A 2.2 kg floor robot rests its nose on a small swivelling caster. This is the roller in it.

- Axle: 3 mm steel pin, 10 mm above the floor, fixed in a fork. The roller turns on it.
- Fork: cheeks 13.4 mm apart at their narrowest. The fork swivels about an upright axis 5 mm ahead of the axle.
- A rivet-like head on that axis, 7 mm across, hangs down to 11.2 mm above the axle.
- Load: a few newtons; for a moment the full 22 N when the robot comes down off a sill.
- Speed 0.28 m/s over tiles, wood and rugs, with frequent turns on the spot. It must not mark the floor.
- Dust and hair get in, so the user pulls the axle out now and then to clean it. No lubricant.
- 100,000 a year.

The axle's height fixes the diameter at 20 mm, which also passes under the head above. The cheeks allow a width of 13 mm with 0.2 mm on each side.

Acetal slides dry on a steel pin, so the bore, 3.14 mm, needs no bush. Even 22 N over 3 × 13 mm is only 0.6 MPa. At 0.28 m/s the roller makes about 270 rpm.

I give it a barrel shape, 10 mm in radius at the middle and 8.4 at the ends. On a hard floor only the middle touches, so the roller pivots on a small patch and doesn't scrub with its edges when the fork swings round.

A solid piece would sink and turn out of round. Both sides are therefore cored down to a web 1.8 mm thick between hub and rim. The largest diameter lies in the middle plane, so a two-part mould opens there without side cores. The two halves are alike, and the roller can go back in either way round.

The model, in CadQuery:

```python
"""Caster roller, drawn on end: the axle is the z axis, and z = 0 is the middle of the width."""

import cadquery as cq

PIN_PLAY = 0.14
CASTER_D = 20
CASTER_W = 13
CASTER_AXLE_D = 3

r, half, hole = CASTER_D / 2, CASTER_W / 2, (CASTER_AXLE_D + PIN_PLAY) / 2
side = [(r - 1.6, half), (r - 2.9, half), (r - 3.05, 0.9), (3.25, 0.9), (3.1, half), (hole, half)]
roller = (
    cq.Workplane("XZ")
    .moveTo(r - 1.6, -half)
    .threePointArc((r, 0), (r - 1.6, half))
    .polyline(side + [(x, -z) for x, z in side[::-1]])
    .close()
    .revolve(360, (0, 0), (0, 1))
)

result = roller
```
